The lower arm of a six-axis robot needs a lid over the cables that cross its elbow joint. Dimensions run from the elbow axis, in the arm's middle plane; "up" points away from the shoulder.

- The arm's side ends in a flat seam 82 mm from the middle plane.
- At the elbow the arm extends 73 mm forward and 73 mm back, and 63 mm below the axis 72 mm forward and 76 mm back. Its top is round, with a radius of 72 mm. From 156 mm below the axis it is only 24 mm forward and 74 mm back, and about 225 mm below, its side slopes in under the seam plane.
- M4 threads in the seam: 31 mm forward and back at 53 mm up; 28 mm forward and 60 mm back at 126 mm down.
- Cables arch out to 105 mm from the middle plane.
- It must continue the arm's surface, leave nothing to snag, and come off for service.
- It carries only its own weight and knocks.
- 40 a year.

The cover has to clear cables at 105 mm and blend into a curved casting. At 40 a year a sand casting in A356 gives that shape without a costly die; the seam and screw holes are then milled.

The outer face lies 118 mm from the middle plane. A 4 mm wall puts the inside at 114 mm, so the cables keep 9 mm. The surface follows the arm's own skin and slopes in at the lower end until it meets the seam. The round top has a radius of 71 mm. At the crown that is 1 mm inside the arm's edge, so a small casting error doesn't leave a lip standing out there. The gap shrinks to nothing about 50° to either side, and from there down the cover and the arm share one surface. A casting error does leave a lip on these sides, so they are ground flush with the cover screwed on, before painting.

Four bosses, about 14 mm wide at the seam, widen outward for draft, and webs tie them to the wall. Each leaves 8 mm of metal under an M4 head, which sinks into an 8 mm counterbore. The side walls have 1.5° of draft so that the pattern leaves the sand.

The part in FreeCAD (millimetres):

```python
"""Cable cover. The origin lies on the shoulder axis, in the arm's middle plane: X forward, Y out through the cover, Z up. The elbow axis is at z = 448."""

import math
import FreeCAD as App
import Part
from FreeCAD import Vector

X, Y, Z = Vector(1, 0, 0), Vector(0, 1, 0), Vector(0, 0, 1)
CLEAR = 4.5  # ISO 273, M4
CAP_HEAD = 7  # ISO 4762, M4

DRAFT_ANGLE = 1.5
DRAFT = math.tan(math.radians(DRAFT_ANGLE))


def spline(points, start, end):
    """The cubic spline through points at the parameters 0, 1, 2 and so on, with the derivatives start and end at its ends."""
    last = len(points) - 1
    solved, ratios = [points[0] + start * (1 / 3)], [0]
    for k in range(1, last):
        before = 1 / 4 if k == 1 else 1 / 6
        after = 1 / 4 if k == last - 1 else 1 / 6
        pivot = 1 - before - after - before * ratios[-1]
        solved.append((points[k] - solved[-1] * before) * (1 / pivot))
        ratios.append(after / pivot)
    poles = [points[-1], points[-1] - end * (1 / 3)]
    for pole, ratio in zip(solved[::-1], ratios[::-1]):
        poles.append(pole - poles[-1] * ratio)
    poles.append(points[0])
    curve = Part.BSplineCurve()
    curve.buildFromPolesMultsKnots(poles[::-1], [4] + [1] * (last - 1) + [4], [float(k) for k in range(last + 1)], False, 3)
    return curve.toShape()


def cross_section(x, y0, y1, z0, z1, power, slope):
    """The outline across the arm at the height x; z0 and z1 lie along X. power: 2 an ellipse, 6 nearly square. Both halves lean in from the parting z = 0."""
    y, half, edges = (y0 + y1) / 2, (y1 - y0) / 2, []
    for high, side in ((z1, 1), (z0, -1)):
        lean = min(slope * abs(high), 0.6 * half)
        turns = [k * math.pi / 400 for k in range(401)]
        rise = [abs(math.sin(t)) ** (2 / power) if 0 < k < 400 else 0 for k, t in enumerate(turns)]
        fine = [(y + side * (half - lean * r) * math.copysign(abs(math.cos(t)) ** (2 / power), math.cos(t)), high * r) for t, r in zip(turns, rise)]
        run = [0]
        for a, b in zip(fine, fine[1:]):
            run.append(run[-1] + math.dist(a, b))
        points = [fine[0]]
        for s in [run[-1] * k / 16 for k in range(1, 16)]:
            i = max(k for k in range(400) if run[k] <= s)
            points.append([a + (b - a) * (s - run[i]) / (run[i + 1] - run[i]) for a, b in zip(fine[i], fine[i + 1])])
        points.append(fine[-1])
        ways = [Vector(way * high, side * lean, 0).normalize() * (run[-1] / 16) for way in (1, -1)]
        edges.append(spline([Vector(v, -u, x) for u, v in points], *ways))
    return Part.Wire(edges)


def barrel(row, depth, edge):
    """Rows that close an end as a barrel about Y whose rims have the radius edge."""
    x, y0, y1, z0, z1, power = row
    rows = []
    for f in (0.12, 0.2, 0.3, 0.4, 0.5, 0.6, 0.7, 0.8, 0.87, 0.93, 0.97, 0.99, 1):
        along = depth * (1 - math.sqrt(1 - f * f))
        inset = edge - math.sqrt(edge ** 2 - max(edge - abs(along), 0) ** 2)
        rows.append((x + along, y0 + inset, y1 - inset, z0 * f, z1 * f, power))
    return rows


def even(rows):
    """Rows at even steps, on curves that pass through the given ones and never overshoot them."""
    steps = [math.hypot(b[0] - a[0], max(abs(v - u) for u, v in zip(a[1:5], b[1:5]))) for a, b in zip(rows, rows[1:])]
    rates = [[(v - u) / h for u, v in zip(a, b)] for a, b, h in zip(rows, rows[1:], steps)]
    slopes = [rates[0], *([2 * p * q / (p + q) if p * q > 0 else 0 for p, q in zip(a, b)] for a, b in zip(rates, rates[1:])), rates[-1]]
    out, count = [], min(max(round(sum(steps) / 15), 24), 44)
    for i in range(count):
        s, k = i * sum(steps) / (count - 1), 0
        while k < len(steps) - 1 and s > steps[k]:
            s, k = s - steps[k], k + 1
        t, h = s / steps[k], steps[k]
        out.append([(1 + 2 * t) * (1 - t) ** 2 * a + t * (1 - t) ** 2 * h * p + t * t * (3 - 2 * t) * b + t * t * (t - 1) * h * q
                    for a, b, p, q in zip(rows[k], rows[k + 1], slopes[k], slopes[k + 1])])
    return out


def lofted(rows, wall, start, end):
    """A smooth solid through rows (x, y0, y1, z0, z1, power), or with wall the room inside it. start, end: a barrel's radius and edge."""
    if wall:
        near = [(rows[max(k - 1, 0)], rows[min(k + 1, len(rows) - 1)]) for k in range(len(rows))]
        rows = [(r[0], *(r[i] + wall * math.hypot(1, (b[i] - a[i]) / (b[0] - a[0])) * (1 if i % 2 else -1) for i in range(1, 5)), r[5]) for r, (a, b) in zip(rows, near)]
    rows = barrel((rows[0][0] + wall, *rows[0][1:]), start[0] - wall, start[1] - wall) + rows[1:]
    rows = rows[:-1] + barrel((rows[-1][0] - wall, *rows[-1][1:]), wall - end[0], end[1] - wall)[::-1]
    rows = even(rows)
    near = [(rows[max(k - 1, 0)], rows[min(k + 1, len(rows) - 1)]) for k in range(len(rows))]
    steep = [min(math.hypot(1, max(abs(b[1] - a[1]), abs(b[2] - a[2])) / (b[0] - a[0])), 4) for a, b in near]
    return Part.makeLoft([cross_section(*row, DRAFT * s) for row, s in zip(rows, steep)], True, False, False, 8)


LOWER_ARM = 448
COVER_WALL, COVER_GRIP, COVER_BOSS = 4, 8, 14
COVER_END, COVER_NOSE = 200, 71
LOWER_ROWS = [(z, -half, half, back, front, power) for z, half, back, front, power in [
    (-80, 56, -80, 80, 6), (20, 56, -78, 77, 6), (45, 56, -75, 66, 6), (65, 56, -73, 47, 6), (85, 56, -72, 30, 6), (115, 56, -72, 23, 5.5), (188, 56, -72, 23, 5),
    (209, 65, -72, 23, 5), (228, 88, -72, 23, 5), (248, 109, -73, 23, 5), (273, 116, -73, 23, 5), (292, 118, -74, 24, 5), (305, 118, -74, 29, 5), (318, 118, -75, 43, 5),
    (340, 118, -75, 60, 5), (385, 118, -76, 72, 5), (420, 118, -75, 73, 5), (520, 118, -73, 73, 5)]]
FORK_SEAM = 82
FORK_COVER_SCREWS = [(-31, 501), (31, 501), (-60, 322), (28, 322)]
FEET = [Vector(x, FORK_SEAM, z) for x, z in FORK_COVER_SCREWS]
WEBS = [Z * 2 - X, Z * 2 + X, X * -1, X - Z]


def lower_skin(wall=0):
    return lofted(LOWER_ROWS, wall, start=(80, 12), end=(72, 18))


def zone_outline(height, inset):
    """A triangle with a round nose about the elbow axis, at a height over the seam."""
    back = inset + height * DRAFT
    end, radius = COVER_END + back, COVER_NOSE - back
    apex = LOWER_ARM + 2 * radius
    half = (apex - end) * math.tan(math.radians(30))
    y = FORK_SEAM + height
    corners = [Vector(side * half, y, end) for side in (1, -1)]
    tangent = [Vector(side * radius * math.sin(math.radians(60)), y, LOWER_ARM + radius / 2) for side in (1, -1)]
    return Part.Wire([
        Part.LineSegment(corners[0], tangent[0]).toShape(),
        Part.Arc(tangent[0], Vector(0, y, LOWER_ARM + radius), tangent[1]).toShape(),
        Part.LineSegment(tangent[1], corners[1]).toShape(),
        Part.LineSegment(corners[1], corners[0]).toShape(),
    ])


def keep_zone(low, high=60, inset=0):
    """What lies between two heights over the seam."""
    return Part.makeLoft([zone_outline(low, inset), zone_outline(high, inset)], True, True)


def cover_boss(foot, web):
    """A drafted boss, with a web that runs out to the wall."""
    along = Vector(web).normalize()
    across = Y.cross(along)
    outlines = []
    for height in (0, 56):
        radius = (COVER_BOSS + 4) / 2 - (56 - height) * math.tan(math.radians(2))
        near = foot + Y * (height - 6)
        far = near + along * 30
        side = across * radius
        outlines.append(Part.Wire([
            Part.Arc(near + side, near - along * radius, near - side).toShape(),
            Part.LineSegment(near - side, far - side).toShape(),
            Part.Arc(far - side, far + along * radius, far + side).toShape(),
            Part.LineSegment(far + side, near + side).toShape(),
        ]))
    return Part.makeLoft(outlines, True, True)


def cover_room():
    """The hollow, less a drafted boss at each screw."""
    room = lower_skin(COVER_WALL).common(keep_zone(-4, inset=COVER_WALL))
    for foot, web in zip(FEET, WEBS):
        room = room.cut(cover_boss(foot, web))
    return max(room.Solids, key=lambda solid: solid.Volume)


def make_cable_cover():
    part = lower_skin().common(keep_zone(0))
    part = part.cut(cover_room())
    for foot in FEET:
        part = part.cut(Part.makeCylinder((CAP_HEAD + 1) / 2, 42, foot + Y * COVER_GRIP, Y))  # counterbore
        part = part.cut(Part.makeCylinder(CLEAR / 2, COVER_GRIP + 1, foot, Y))  # drill
    return part


result = make_cable_cover()
Part.show(result)
```
